Bark and branches must be kept out of a log grapple's swivel gear, which sits on top of the boom; this part is the upright wall round it. Dimensions are from the swivel axis, x forward, and from the deck's top face. A flange sweeps an 84 mm radius through 92° each way. A 44 mm spring runs from a hook on a 72 mm radius back to a fixed eye at x −352, and swings with the flange. The spring's bracket stands from x −391 to −348, up to 84 mm wide. A 2 mm lid, with its underside 75 mm above the deck, closes the top, and its flap closes the tail. Four tapped M6 tabs, centred 21 mm above the deck near (−286, ±67) and (83, ±47), hold the wall, which must come off for service. It carries the lid with a light canister on it, and takes knocks from brush. 300 a year.

The moving parts need a wide front and a narrow tail, so the wall follows them as one open strip of 2 mm S235. It is laser cut flat, bent at the two rear corners and rolled at the three front ones. That needs no press tool, which would not pay at 300 a year.

Along the sides the inner faces are 98 mm from the axis, 14 mm outside the flange's sweep. The slanted front faces keep nearly 11 mm. Behind the swivel the walls draw in to 42 mm from the middle, since the spring's swing shrinks to nothing at its eye.

The strip is 74.5 mm high and stands 0.5 mm above the deck, so it seats on its tabs and does not rock on weld spatter or paint. The tail stays open for the lid's flap. The four screw holes are 7.5 mm for M6, which takes up the spread of a bent strip against welded tabs.

The part in CadQuery (millimetres):

```python
"""Guard skirt. x runs forward and z up; the swivel axis stands at x 991, y 0, and the deck's top face lies at z 978."""

import math

import cadquery as cq

SHEET = 2
DECK_TOP = 978
GUARD_FOOT, GUARD_TOP, GUARD_BOLT_Z = DECK_TOP + 0.5, 1055, 999
GUARD_HALF = [(582, 42), (861, 99, 4), (1043, 99, 40)]
GUARD_LINE = [*GUARD_HALF, (1103, 0, 45), *[(x, -y, *r) for x, y, *r in GUARD_HALF[::-1]]]
UP = cq.Vector(0, 0, 1)


def strip(plane, thickness, *corners):
    """The section of a bent plate about its middle line."""
    points = [cq.Vector(*c[:2]) for c in corners]
    runs = [(b - a).normalized() for a, b in zip(points, points[1:])]

    def side(distance):
        """Ends of the straight runs, at a distance to the left of the middle line."""
        ends = [points[0] + UP.cross(runs[0]) * distance]
        for corner, point, u, v in zip(corners[1:-1], points[1:-1], runs, runs[1:]):
            setback = corner[2] * math.tan(u.getAngle(v) / 2)
            ends.append(point - u * setback + UP.cross(u) * distance)
            ends.append(point + v * setback + UP.cross(v) * distance)
        ends.append(points[-1] + UP.cross(runs[-1]) * distance)
        return ends

    left, right = side(thickness / 2), side(-thickness / 2)[::-1]
    section = plane.moveTo(left[0].x, left[0].y)
    for ends in (left, right):
        if ends is right:
            section = section.lineTo(right[0].x, right[0].y)
        section = section.lineTo(ends[1].x, ends[1].y)
        for bend_end, run_end in zip(ends[2::2], ends[3::2]):
            section = section.tangentArcPoint((bend_end.x, bend_end.y), relative=False)
            section = section.lineTo(run_end.x, run_end.y)
    return section.close()


def guard_seats():
    """Where the four bolts bear on the skirt; z points outward."""
    seats = []
    for k, share in ((0, 0.44), (2, 0.52), (3, 0.48), (5, 0.56)):
        a, b = (cq.Vector(*corner[:2], GUARD_BOLT_Z) for corner in GUARD_LINE[k:k + 2])
        outward = UP.cross(b - a).normalized()
        seats.append(cq.Plane(a + (b - a) * share + outward * (SHEET / 2), a - b, outward))
    return seats


skirt = strip(
    cq.Workplane("XY", origin=(0, 0, GUARD_FOOT)), SHEET, *GUARD_LINE
).extrude(GUARD_TOP - SHEET - GUARD_FOOT)
for seat in guard_seats():
    skirt = skirt.cut(cq.Workplane(seat).circle(3.75).extrude(-2 * SHEET))

result = skirt
```
